One side of a tilting camera cradle is driven and located by a servo. The other side turns on this pin, which must support it without fighting the servo over its sideways position.

- Datum: the outer face of a fixed 2.5 mm bracket, with an M3 press nut behind it. Thread is available from 1.6 to 4 mm deep, and a servo lies 7.9 mm deep.
- The cradle's bronze bush has a 6 mm bore and is 6 mm long. Nominally it starts 0.8 mm outside the datum, and folding errors may shift it by up to 0.8 mm either way.
- The cradle must not slip off the pin.
- Radial load 35 N; swings through 95°.
- Fitted and removed from outside with a hand tool.
- Damp; 150 a year.

A stock shoulder screw would fix the shoulder length, and here that length is the point. So it is turned from stainless 303, which runs against oiled bronze without rusting.

The shoulder is 5.96 mm across, for a free fit in the bush, and 7.6 mm long: the 6 mm bush plus 0.8 mm at each end. It tightens against the bracket and never on the bush, so the servo side alone locates the cradle. A 10 mm head, 3 mm high, keeps the cradle on.

The M3 end is 5 mm long. A 2.3 mm neck, 1.2 mm long, lets the thread run out and the shoulder seat squarely. The thread fills the nut's full 2.4 mm and ends 2.9 mm short of the servo. It goes in with removable thread locker: neither thread nor nut locks by itself, and the swinging bush could otherwise work the pin loose and let the cradle off.

At 35 N the bush carries 35 / (6 x 6), about 1 MPa. A 1.5 mm slot across the head takes a screwdriver.

The model, in CadQuery:

```python
"""Pivot screw. Its shoulder seats on z = 0."""

import cadquery as cq

LEAD_IN = 0.5
SLIP_FIT = 0.04  # comes off the shoulder's diameter
PIVOT_BUSH = dict(bore=6, outside=10, length=6, flange=14)
PIVOT_PLAY, PIVOT_HEAD_D, PIVOT_HEAD_H, PIVOT_THREAD_L = 0.8, 10, 3, 5  # the servo locates the cradle; the play, at each end of the bush, takes up folding errors
PIVOT_NECK_D, PIVOT_NECK_L, PIVOT_SLOT_W, PIVOT_SLOT_H = 2.3, 1.2, 1.5, 1.5
PIVOT_L = PIVOT_BUSH["length"] + 2 * PIVOT_PLAY

screw = (
    cq.Workplane("XY")
    .circle((PIVOT_BUSH["bore"] - SLIP_FIT) / 2)
    .extrude(PIVOT_L)
    .faces(">Z")
    .workplane()
    .circle(PIVOT_HEAD_D / 2)
    .extrude(PIVOT_HEAD_H)
    .faces("<Z")
    .workplane()
    .circle(PIVOT_NECK_D / 2)
    .extrude(PIVOT_NECK_L)
    .faces("<Z")
    .workplane()
    .circle(3 / 2)
    .extrude(PIVOT_THREAD_L - PIVOT_NECK_L)
    .faces("<Z or >Z")
    .edges()
    .chamfer(LEAD_IN)
    .faces(">Z")
    .workplane()
    .rect(2 * PIVOT_HEAD_D, PIVOT_SLOT_W)
    .cutBlind(-PIVOT_SLOT_H)
)

result = screw
```
